We need a closure for the ends of the two main beams of a welded machine bed. It also anchors the bed's end plate. The beam is a steel box tube, 200 mm wide and 150 high, with 8 mm walls and 16 mm outside corners. Take the centre of the tube's end as datum. Two M20 studs enter from outside, 70 mm toward the outer side of the bed, one 48 mm above the centre and one 48 mm below. Each pair of studs carries half of a 24 kg plate and a 1 kN knock on it. The complete frame is stress-relieved and painted. You have up to 30 mm between the tube and the end plate, and 15 mm all round the tube. Chips and coolant mist reach it. Four go into each bed, so 400 a year.

A flat plate does both jobs, so I cut it by laser from 20 mm S235, which welds to the tube without special care. It measures 220 by 170 mm, 10 mm more than the tube on every side. That rim is the ledge for a fillet weld all round, and the weld needs no edge preparation.

The thickness comes from the studs. 20 mm gives an M20 thread one full diameter of length in mild steel, far more than a 24 kg plate and a knock require, and saves a welded nut that nobody could reach inside the tube. Both holes lie within the tube's hollow, so they are tapped right through and a stud can't bottom. They are drilled and tapped in a jig, because their places must match the end plate. The corners have the tube's 16 mm radius.

CAD program (FreeCAD, mm):

```python
"""Beam cap, drawn lying flat. The origin is the centre of the tube's end; x points to the outer side of the bed, y is the vertical and z points out of the tube."""

import FreeCAD as App
import Part
from FreeCAD import Vector

CAP_T = 20
CAP_RIM = 10
BEAM_W = 200
BEAM_H = 150
BEAM_R = 16
BEAM_Y = 220
END_STUD_Y = 290
END_STUD_PITCH = 96
END_STUD_D = 20  # M20, tapped through

w, h = BEAM_W + 2 * CAP_RIM, BEAM_H + 2 * CAP_RIM
cap = Part.makeBox(w, h, CAP_T, Vector(-w / 2, -h / 2, 0))
cap = cap.makeFillet(BEAM_R, [e for e in cap.Edges if e.BoundBox.ZLength > CAP_T / 2])

holes = [
    Part.makeCylinder(END_STUD_D / 2, CAP_T, Vector(END_STUD_Y - BEAM_Y, y, 0))
    for y in (-END_STUD_PITCH / 2, END_STUD_PITCH / 2)
]

result = cap.cut(holes)
Part.show(result)
```
